- Holds a latch together inside a case: guides the pawl, seats its spring, stops the release rod.
- Datum: pawl centre; depths forward from the case's back wall.
- Two screw bosses for 2.6 screws, 10.6 either side and 10 below, faces at depth 8.95.
- Pawl: 8 high, 9 wide between its wings; front face at depth 6.9, moving forward 1.75. Its spring is 4.5 outside, of 0.5 wire.
- Rod: depths 0.1 to 3.1, below the pawl. The crossbar of its 9.6 wide fork opening has its top edge 13.4 below the datum and must stop after rising 7. A thumb may press it with 50 N.
- Rod's return spring: 3.2 outside, from 39 to 21 below, axis at depth 1.7; it must not jump out.
- 50,000 a year.

Four jobs fall in one line behind the two bosses, so a single moulded plate can do them all. It is 1.6 mm of PA6-GF30 with two screw ears. Two walls run back from it, 0.1 mm above and below the pawl, and guide it over its full depth. A tapered 3.2 mm post centres the pawl's spring.

The lower wall is also the rod's stop. The thumb's 50 N acts about 7.35 mm from the plate. At 2.3 mm thick and 9 mm wide the root sees 50 × 7.35 / 7.9 = 46 MPa; at the upper wall's 1.4 mm it would be 125 MPa, too much for damp nylon. The 1.6 mm plate bends too, just below the wall, where it is 12 mm wide. Its middle is 0.8 mm further from the force, and it also takes the 50 N as a pull: 50 × 8.15 / 5.12 + 50 / 19.2 = 82 MPa. That is the higher stress of the two, and still under the 100 MPa or so that damp PA6-GF30 bears. The lower wall's lower edge is 6.4 mm below the pawl's centre, which gives the 7 mm stroke.

A narrow tail reaches down over the return spring. Its keel ends 0.1 mm from the spring and 0.3 mm from the rod, so neither can leave the wall. All walls stand one way, so the mould needs no slide.

The part in CadQuery (millimetres):

```python
"""Latch cap. It guides the pawl and seats its spring; the keel on its tail keeps the rod and the rod's spring on the back wall.

The origin is on the centre line, at the case's front face and underside; y runs to the back and z up.
The pawl's centre is at z = 56 and the back wall at y = 45.2, so a depth y here counts from the front face.
"""

import cadquery as cq

DEPTH = 47
THIN_WALL = 1.8
RIB_DRAFT = 0.6
BACK_INNER = DEPTH - THIN_WALL
BUTTON_TRAVEL = 7
PAWL_Z, PAWL_WIDTH, PAWL_HEIGHT, PAWL_FRONT, PAWL_TRAVEL, PAWL_PLAY = 56, 9, 8, 38.3, 1.75, 0.1
PAWL_BOTTOM, PAWL_TOP = PAWL_Z - PAWL_HEIGHT / 2, PAWL_Z + PAWL_HEIGHT / 2
ROD_BACK = BACK_INNER - 0.1
CAP_BACK, CAP_WALL, CAP_GUIDE, STOP_RIB = PAWL_FRONT - PAWL_TRAVEL - 0.3, 1.6, 1.4, 2.3
CAP_SCREWS = [(side * 10.6, 46) for side in (-1, 1)]
CAP_STOP = PAWL_BOTTOM - PAWL_PLAY - STOP_RIB
SPRING_OUTER = 4.5
SPRING_WIRE = 0.5
RETURN_OUTER = 3.2
RETURN_Y = BACK_INNER - RETURN_OUTER / 2 - 0.1
RETURN_FOOT = 17
CLEARANCE = 2.9


def depth(y):
    """The plane at depth y as seen from the front: a sketch's x is x, its y is z, and it extrudes to the front."""
    return cq.Workplane("XZ", origin=(0, y, 0))


def rear(y):
    """The plane at depth y as seen from the back: a sketch's y is z, and it extrudes to the back."""
    return cq.Workplane(cq.Plane(origin=(0, y, 0), xDir=(-1, 0, 0), normal=(0, 1, 0)))


def span(x0, x1, z0, z1, radius=0):
    """A rectangle between its edges, as a sketch."""
    sketch = cq.Sketch().push([((x0 + x1) / 2, (z0 + z1) / 2)]).rect(abs(x1 - x0), abs(z1 - z0)).reset()
    if radius:
        sketch = sketch.vertices().fillet(radius).reset()
    return sketch


keel_top = CAP_STOP - BUTTON_TRAVEL
body = (
    depth(CAP_BACK)
    .placeSketch(span(-6, 6, CAP_SCREWS[0][1], PAWL_TOP + PAWL_PLAY + CAP_GUIDE + 0.2, 1))
    .extrude(CAP_WALL)
)
tail = depth(CAP_BACK).placeSketch(span(-2.5, 2.5, RETURN_FOOT, CAP_SCREWS[0][1], 1)).extrude(CAP_WALL)
ears = (
    depth(CAP_BACK)
    .pushPoints([(0, CAP_SCREWS[0][1])])
    .slot2D(2 * CAP_SCREWS[1][0] + 7, 7)
    .extrude(CAP_WALL)
)
screw_holes = depth(CAP_BACK).pushPoints(CAP_SCREWS).circle(CLEARANCE / 2).extrude(CAP_WALL)
plate = body.union(tail).union(ears).cut(screw_holes)

# guides of the pawl; the lower one is the rod's stop
guide_length = ROD_BACK - CAP_BACK
upper_guide = (
    rear(CAP_BACK)
    .placeSketch(span(-PAWL_WIDTH / 2, PAWL_WIDTH / 2, PAWL_TOP + PAWL_PLAY, PAWL_TOP + PAWL_PLAY + CAP_GUIDE, 0.3))
    .extrude(guide_length, taper=RIB_DRAFT)
)
lower_guide = (
    rear(CAP_BACK)
    .placeSketch(span(-PAWL_WIDTH / 2, PAWL_WIDTH / 2, CAP_STOP, CAP_STOP + STOP_RIB, 0.3))
    .extrude(guide_length, taper=RIB_DRAFT)
)

# keel, and a cross rib over the fork
keel_length = RETURN_Y - RETURN_OUTER / 2 - 0.1 - CAP_BACK
keel = (
    rear(CAP_BACK)
    .placeSketch(span(-CAP_GUIDE / 2, CAP_GUIDE / 2, RETURN_FOOT + 1, keel_top + 1))
    .extrude(keel_length, taper=RIB_DRAFT)
)
cross_rib = (
    rear(CAP_BACK)
    .placeSketch(span(-6, 6, keel_top + 0.5, keel_top + 0.5 + CAP_GUIDE, 0.3))
    .extrude(keel_length, taper=RIB_DRAFT)
)

# the post of the pawl's spring
post = (
    rear(CAP_BACK)
    .pushPoints([(0, PAWL_Z)])
    .circle((SPRING_OUTER - 2 * SPRING_WIRE - 0.3) / 2)
    .extrude(2.5, taper=8)
)

cap = plate.union(upper_guide).union(lower_guide).union(keel).union(cross_rib).union(post)

result = cap
```
